This wheel does three jobs on a pull-along duck: it carries the chest, makes it bob, and lifts the wing that lies on top of it.

The wheel is fixed on a 5 mm steel axle, whose knurled end (5.2 mm over the crests) reaches 10 mm beyond the wheel's inner face. Measured outward from that face, the wing's lowest line lies 4 mm out, and there is room for 25 mm. As the duck rolls, the axle must rise and fall at least 3.5 mm, once per turn and at least 7 times per metre, and never come lower than 16 mm above the floor.

Left and right wheels must move in step, and the assembler has to see which way round each one goes. No metal may show. A child may pull the rim outward with 90 N. Two per duck, so 10,000 a year, from a small wood-turning works.

Seven turns per metre allow 45 mm at most; 40 mm gives 8.0. The axle hole is 2 mm off centre, so the axle moves between 18 and 22 mm above the floor.

The wheel is turned from beech rod, end grain outward, 16 mm thick. Its tread is crowned to a 12 mm radius, highest 6 mm from the inner face, so that the wing bears near the crown and not on an edge. The inner edge is rounded to 2 mm.

The hole is 4.9 mm, a press fit for the knurl, which is also glued. At 10 mm deep it leaves 6 mm of wood, so the outer face stays closed. A 90 N pull at the far rim, 22 mm from the axle, presses the hole's wall with 6 x 1,980 / (5 x 10²) = 24 MPa across the grain. Beech dents there at about 10, so samples must be tested.

A spot 1 mm deep on the inner face marks the long side for assembly.

The model, in OpenSCAD:

```openscad
/* Front wheel. */

$fn = 96;

AXLE_D = 5;
PRESS = 0.1; // the wheel's hole is so much under the axle's 5 mm
WHEEL_D = 40;
TREAD_R = 12;
// the tread is highest near the inner face, under the wing
WHEEL_T = 16;
CROWN_AT = 6;
WHEEL_EDGE_R = 2;
THROW = 2;
AXLE_SEAT = 10; // depth of the wheels' holes
// a spot on each front wheel's inner face marks its long side for the press
MARK_AT = 14;
MARK_DEPTH = 1;

eps = 0.01;

function arc_point(centre, r, a) = centre + r * [cos(a), sin(a)];

module wheel_profile() {
    tread_x = WHEEL_D / 2 - TREAD_R; // centre of the tread's arc
    outer_angle = asin((WHEEL_T - CROWN_AT) / TREAD_R);
    // the rounded inner edge touches the inner face at edge_x and the tread at edge_angle
    reach = TREAD_R - WHEEL_EDGE_R;
    edge_x = tread_x + sqrt(pow(reach, 2) - pow(CROWN_AT - WHEEL_EDGE_R, 2));
    edge_angle = asin((WHEEL_EDGE_R - CROWN_AT) / reach);
    edge_steps = 16;
    tread_steps = 40;

    polygon([
        [0, 0],
        for (i = [0 : edge_steps - 1])
            arc_point([edge_x, WHEEL_EDGE_R], WHEEL_EDGE_R,
                      -90 + (edge_angle + 90) * i / edge_steps),
        for (i = [0 : tread_steps])
            arc_point([tread_x, CROWN_AT], TREAD_R,
                      edge_angle + (outer_angle - edge_angle) * i / tread_steps),
        [0, WHEEL_T]
    ]);
}

module wheel() {
    difference() {
        rotate_extrude($fn = 192)
            wheel_profile();
        for (hole = [[-THROW, AXLE_SEAT], [MARK_AT, MARK_DEPTH]])
            translate([hole[0], 0, -eps])
                cylinder(d = AXLE_D - PRESS, h = hole[1] + eps);
    }
}

wheel();
```
